Inside a heated water bath, two temperature bulbs and the two legs of the heating element lie on a small steel bridge. Design the piece that holds all four down.

Datum: middle of the bridge's top face; y across, z up, in mm. The rods run along x. The bulbs are 6 in diameter, at y ±24; the element's legs are 8 in diameter, at y ±60. All rest on z = 0. The bridge has M5 threads at y ±42, for screws with 9.5 heads. It stands loose on the tank's floor, while the element is fixed to the tank. A pan may hang 19 above the bridge.

A cleaning brush can push a bulb along with 20 N. The water is at 20 to 50 °C, but if the bath runs dry the element may approach 400 °C. One per appliance, 1,000 a year.

A rigid clamp would grip the largest rod and leave the others loose. A spring strap follows all four, so this is 0.6 mm 301 spring strip; its grip after a dry run is to be tested. It is laser cut, folded, polished and passivated.

The strap is 30 mm wide and has a 90° vee over each rod. The vees are folded 0.5 mm too low, so the two screws spring them onto the rods. I estimate 80 N on each bulb, to be tested. With friction of 0.15 on the vee's two faces and the bridge, that resists 0.15 × (113 + 80) = 29 N along the bulb, against the 20 asked.

Because the strap also grips the element, the loose bridge stays in place. Bends have a 2.4 mm inside radius, four thicknesses, to suit hard strip. The flats between vees leave room for the screw heads, over 6.5 mm holes. The strap rises less than 10 mm, well below the pan.

CAD program (CadQuery, mm):

```python
"""Bulb clip."""

from math import sqrt
import cadquery as cq

SPRING_BEND = 4  # inside radius of spring strip, in thicknesses
WIDE_HOLE = 6.5  # takes up the scatter of the bends under an M5 head
TUBE_D = 8
ELEMENT_Y = 60
BULB_D = 6
BULB_Y = 24
CLIP_T = 0.6
CLIP_W = 30
CLIP_PINCH = 0.5
CLIP_SCREWS_AT = [(0, side * (BULB_Y + ELEMENT_Y) / 2) for side in (-1, 1)]


def folded(*points, thickness, radius):
    """Section of a folded sheet whose middle runs through the points."""
    points = [cq.Vector(*p) for p in points]
    middle = radius + thickness / 2
    left, right = [], []  # start, middle and end of each bend's arc, on either side of the sheet
    for before, corner, after in zip(points, points[1:], points[2:]):
        u, v = (before - corner).normalized(), (after - corner).normalized()
        inward = (u + v).normalized()
        centre = corner + inward * (2 * middle / (u - v).Length)
        spokes = [
            (corner + u * (centre - corner).dot(u) - centre).normalized(),
            inward * -1,
            (corner + v * (centre - corner).dot(v) - centre).normalized(),
        ]
        inside = [centre + s * radius for s in spokes]
        outside = [centre + s * (radius + thickness) for s in spokes]
        turns_left = u.cross(v).z < 0
        left.append(inside if turns_left else outside)
        right.append(outside if turns_left else inside)

    def across(start, end):
        along = (end - start).normalized()
        return cq.Vector(-along.y, along.x) * (thickness / 2)

    first, last = across(*points[:2]), across(*points[-2:])
    start, end = points[0] + first, points[-1] + last
    section = cq.Workplane("YZ").moveTo(start.x, start.y)
    for a, b, c in left:
        section = section.lineTo(a.x, a.y).threePointArc((b.x, b.y), (c.x, c.y))
    section = section.lineTo(end.x, end.y)
    end = points[-1] - last
    section = section.lineTo(end.x, end.y)
    for a, b, c in reversed(right):
        section = section.lineTo(c.x, c.y).threePointArc((b.x, b.y), (a.x, a.y))
    start = points[0] - first
    return section.lineTo(start.x, start.y).close()


# A spring strap across both legs of the element, so that it can't swivel; its vees, drawn unsprung, pinch each bulb with 80 N
web = CLIP_T / 2
tube, bulb = [d / 2 + (d + CLIP_T) / sqrt(2) - web - CLIP_PINCH for d in (TUBE_D, BULB_D)]
half = [(BULB_Y - bulb, web), (BULB_Y, web + bulb), (BULB_Y + bulb, web),
        (ELEMENT_Y - tube, web), (ELEMENT_Y, web + tube), (ELEMENT_Y + 0.8 * tube, web + 0.2 * tube)]
strap = folded(
    *[(-y, z) for y, z in reversed(half)], *half, thickness=CLIP_T, radius=SPRING_BEND * CLIP_T
).extrude(CLIP_W / 2, both=True)
holes = cq.Workplane("XY").pushPoints(CLIP_SCREWS_AT).circle(WIDE_HOLE / 2).extrude(CLIP_T, both=True)

result = strap.cut(holes)
```
